We need one carrier for a pallet truck's electrical units, wired on the bench and then lowered into the frame. It lies flat on a steel bulkhead with four M6 threads at y/z −194.5/475, −194.5/633, 96/553 and 75/393 (mm from centre line and floor).

Free face: y −308 to 163, z 457 to 651, plus a pocket from y −25 to 130 down to z 372.

Units, width × height: drives 96 × 160 and 74 × 160, converter 112 × 66, two contactors 46 × 76, two fuse holders and a precharge resistor 34 × 70, horn 44 × 68. The first three have four M4 screws at width − 16 by height − 12. The rest have two, height − 12 apart. Screws are M4 × 8 through 4 mm feet. A 140 × 90 board stands on four M3 studs, 4 mm long, 130 × 80 apart.

Drives and converter shed heat. Dry, indoors; 200 a year.

Three units give off heat and the bulkhead behind is a large steel plate, so the carrier should conduct well and lie flat. I use bare 5052 aluminium, laser-cut and tapped, with no bends. It weighs about 1.2 kg, which is easy to lower in with the units on.

The sheet is 4.76 mm thick. An M4 × 8 screw through a 4 mm foot enters it by 4 mm, and so does the M3 stud, so both hold without touching the bulkhead.

The main field is 454 × 184 mm. It doesn't hold every unit, so an apron 110 mm wide drops 80 mm into the free pocket and takes the horn and one holder. All corners have a 6 mm radius.

The four 6.6 mm mounting holes lie in lanes 16 to 19 mm wide between the units. A 10 mm screw head and its key reach them with everything fitted. There are 24 M4 threads and four M3.

The part in build123d (millimetres):

```python
"""Electrical panel."""

import math
from build123d import *

T5 = 4.76
CLEAR = {3: 3.4, 4: 4.5, 5: 5.5, 6: 6.6, 8: 9, 10: 11, 12: 13.5}  # ISO 273 clearance holes
SIDES = (-1, 1)
PANEL_Y, PANEL_Z, PANEL_APRON = (-302, 152), (462, 646), (15, 125, 382)  # apron: from y, to y, down to z
PANEL_BOLTS = ((-194.5, 475), (-194.5, 633), (96, 553), (75, 393))
PANEL_UNITS = {"traction": ((-252, 555), (96, 160, 55)), "steering": ((-148, 555), (74, 160, 40)), "converter": ((-30, 505), (112, 66, 35)),
               "main": ((65, 600), (46, 76, 50)), "pump": ((120, 600), (46, 76, 50)), "branch": ((120, 510), (34, 70, 32)), "precharge": ((70, 510), (34, 70, 20)),
               "fuse": ((100, 425), (34, 70, 32)), "horn": ((45, 425), (44, 68, 26))}
IO_AT = (-35, 590)
IO_HOLES = (130, 80)
X = Vector(1, 0, 0)
ON_BASE = (Align.CENTER, Align.CENTER, Align.MIN)
CUT = Mode.SUBTRACT


def sin(degrees):
    return math.sin(math.radians(degrees))


def tan(degrees):
    return math.tan(math.radians(degrees))


def corners(length, width):
    return [(a * length / 2, b * width / 2) for a in SIDES for b in SIDES]


def outline(*points):
    """A face through corners (u, v), or (u, v, radius) where they are rounded."""
    ends = []
    for k, p in enumerate(points):
        here = Vector(*p[:2])
        back, on = ((Vector(*q[:2]) - here).normalized() for q in (points[k - 1], points[(k + 1) % len(points)]))
        if len(p) < 3 or not p[2]:
            ends.append([here])
            continue
        half = back.get_angle(on) / 2
        ends.append([here + back * (p[2] / tan(half)), here + (back + on).normalized() * (p[2] / sin(half) - p[2]), here + on * (p[2] / tan(half))])
    edges = []
    for this, following in zip(ends, ends[1:] + ends[:1]):
        edges += [Edge.make_three_point_arc(*this)] if len(this) == 3 else []
        edges += [Edge.make_line(this[-1], following[0])] if (this[-1] - following[0]).length > 1e-6 else []
    return upward(Face(Wire(edges)))


def upward(face):
    return face if face.normal_at().Z > 0 else -face


def plate(face, plane, start, end, mode=Mode.ADD):
    """The face on Plane.XY, XZ or YZ, drawn out between two values of the third coordinate."""
    way = Vector(*(abs(v) for v in plane.z_dir))
    return extrude(Pos(way * start) * (plane * face), end - start, dir=way, mode=mode)


def bosses(d, way, length, *starts, mode=Mode.ADD):
    with Locations(*(Plane(Vector(*start), z_dir=way).location for start in starts)):
        Cylinder(d / 2, length, align=ON_BASE, mode=mode)


def holes(d, way, depth, *mouths):
    bosses(d, way, depth, *mouths, mode=CUT)


def upright(x, spots):
    return [(x, *spot) for spot in spots]


def both(value):
    return (-value, value)


def panel_screws(kind):
    """Where the screws of a unit on the panel stand, about the unit's middle."""
    width, height, _ = PANEL_UNITS[kind][1]
    return corners(width - 16, height - 12) if width > 50 else [(0, z) for z in both(height / 2 - 6)]


(right, left), (low, high), (start, end, hem) = PANEL_Y, PANEL_Z, PANEL_APRON
with BuildPart() as panel:
    plate(outline(*((y, z, 6) for y, z in ((right, low), (start, low), (start, hem), (end, hem), (end, low), (left, low), (left, high), (right, high)))), Plane.YZ, 0, T5)
    holes(CLEAR[6], X, T5, *upright(0, PANEL_BOLTS))
    holes(4, X, T5, *((0, at[0] + y, at[1] + z) for kind, (at, _) in PANEL_UNITS.items() for y, z in panel_screws(kind)))
    holes(3, X, T5, *((0, IO_AT[0] + y, IO_AT[1] + z) for y, z in corners(*IO_HOLES)))

result = panel.part
```
